The two handles of a two-pole breaker must move as one, and the user needs something to grip. The part that joins them goes on last, pushed on from the front.

Requirements, measured from the handles' common axle:
- Two stems at 17.5 mm centres, each 10.2 mm wide, 3.8 mm thick and 11.8 mm long, with 0.6 mm chamfers at the tip.
- Each stem has a groove across both broad faces, 0.5 mm deep, from 8.5 to 9.6 mm out.
- The housing reaches 7.4 mm out, and the part swings past it.
- Breakers stand side by side every 35 mm.
- A signalling module's lever needs a recess in one end, 3.9 mm wide and 0.8 mm deep.
- A finger pushes with up to 50 N.
- 500,000 a year; insulating and flame retardant.

Pushing the part on from the front, onto stems that are already grooved, points to a snap fit. Unreinforced PA6 V0 suits its walls: in a single fitting it bears about 4% strain dry and 6% conditioned.

The bar is 31.4 mm long, 6.4 mm thick and 5 mm high, from 8.6 to 13.6 mm out. It clears the housing by 1.2 mm and stays 1.8 mm inside the breaker's width on each side. Two pockets of 10.5 x 3.9 mm fit the stems closely, so the handles stay in step; a third between them cores the middle.

Four barbs, two a stem, stand in by 0.2 mm. The wall outside each is thinned by 0.4 mm to help it yield. Above each barb a window runs through the top. Pins of the mould reach through it to form the barb's holding face, and the injection mould needs no slides. The long front edges are rounded by 2.2 mm for the finger.

The barbs are this small because the walls are stiff. Beside each barb's window the 1.25 mm wall is held by the roof only 2.3 mm from the barb's holding face. Barbs that stood in by 0.45 mm would have to move out by 0.4 mm to pass the stem: 1.5 x 1.25 x 0.4 / 2.3² = 14% strain, over twice what even conditioned PA6 bears. At 0.2 mm they move out by only 0.15 mm, and catch the groove's edge by as much. The strain is then 1.5 x 1.25 x 0.15 / 2.3² = 5.3%, too much for dry PA6, so the bars are conditioned before they are fitted. The two pairs mirror each other, 2.7 mm or more from the end walls of their pockets. Set 3 mm further out, a pair would end 0.8 mm from an end wall, which hardly gives at all.

The snap needs play too. The pockets end at 11.9 mm, so the bar can be pushed 0.1 mm beyond the point where the barbs reach the groove's edge at 9.6 mm. If they ended at 11.8 mm, on the stems' tips, a small error in moulding would keep the barbs from catching.

The model, in CadQuery:

```python
"""Tie bar. Along X, open toward -Z; origin on the handles' axle."""

from math import radians, tan

import cadquery as cq

PITCH = 17.5
DRAFT = 0.6
SHUT_OFF = 3.5
PLAY = 0.1
SIDE = PITCH / 2
HANDLE_W = 10.2
BAR_L, BAR_T, BAR_FROM, BAR_TO, BAR_SNAPS, SNAP_L, BAR_SLIT = 31.4, 6.4, 8.6, 13.6, (-8.2, 8.2), 4.6, 4.7
STEM_T = 3.8
STEM_L = 11.8
BARB = 0.15  # catch behind the groove's edge; the stiff walls bear no more
RELIEF = 0.4  # also how far the windows reach past the stem's faces
BARB_H = 1


def level(z):
    return cq.Workplane("XY", origin=(0, 0, z))


def snap_rects(z, y0, y1):
    """A rectangle at each barb, from y0 to y1 on either side of the X axis."""
    points = [(x, s * (y0 + y1) / 2) for x in BAR_SNAPS for s in (1, -1)]
    return level(z).pushPoints(points).rect(SNAP_L, y1 - y0)


half = (STEM_T + PLAY) / 2
body = (
    level(BAR_FROM)
    .rect(BAR_L, BAR_T)
    .extrude(BAR_TO - BAR_FROM, taper=DRAFT)
    .faces(">Z")
    .edges("|X")
    .fillet(2.2)
)

# notch for an accessory's lever, widest at the top
grow = (BAR_TO - BAR_FROM) * tan(radians(DRAFT))
notch_from = BAR_L / 2 - 0.8 - grow
notch = (
    level(BAR_TO)
    .center((notch_from + BAR_L) / 2, 0)
    .rect(BAR_L - notch_from, 2 * (half + grow))
    .extrude(BAR_FROM - BAR_TO, taper=DRAFT)
)
body = body.cut(notch)

# A pocket for each handle, coring between them, and a relief behind each barb.
pockets = (
    level(BAR_FROM)
    .pushPoints([(-SIDE, 0), (SIDE, 0)])
    .rect(HANDLE_W + 0.3, STEM_T + PLAY)
    .pushPoints([(0, 0)])
    .rect(4.4, STEM_T + PLAY)
    .extrude(STEM_L + PLAY - BAR_FROM, taper=DRAFT)  # deeper than the stems, so that the barbs can catch
    .faces(">Z")
    .edges("|X")
    .chamfer(0.5)
)
reliefs = snap_rects(BAR_FROM, BAR_T / 2 - RELIEF, BAR_T).extrude(1.5, taper=DRAFT)
body = body.cut(pockets).cut(reliefs)

# windows: one over each barb
windows = snap_rects(BAR_TO, 0.6, STEM_T / 2 + RELIEF).extrude(BAR_FROM + BARB_H - BAR_TO, taper=SHUT_OFF)
body = body.cut(windows)

# slits beside the notch
slit_y = (0.8 + half - PLAY) / 2
slits = (
    level(BAR_TO)
    .pushPoints([(BAR_L / 2 - BAR_SLIT / 2, s * slit_y) for s in (1, -1)])
    .rect(BAR_SLIT, half - PLAY - 0.8)
    .extrude(-0.4)
)
body = body.cut(slits)

# barbs
for x in BAR_SNAPS:
    barb = (
        cq.Workplane("YZ", origin=(x, 0, 0))
        .polyline(
            [
                (half, BAR_FROM),
                (half, BAR_FROM + BARB_H),
                (STEM_T / 2 - BARB, BAR_FROM + BARB_H),
                (STEM_T / 2 - BARB, BAR_FROM + 0.7),
            ]
        )
        .close()
        .extrude(SNAP_L / 2 - 0.3, both=True)
    )
    body = body.union(barb).union(barb.mirror("XZ"))

result = body
```
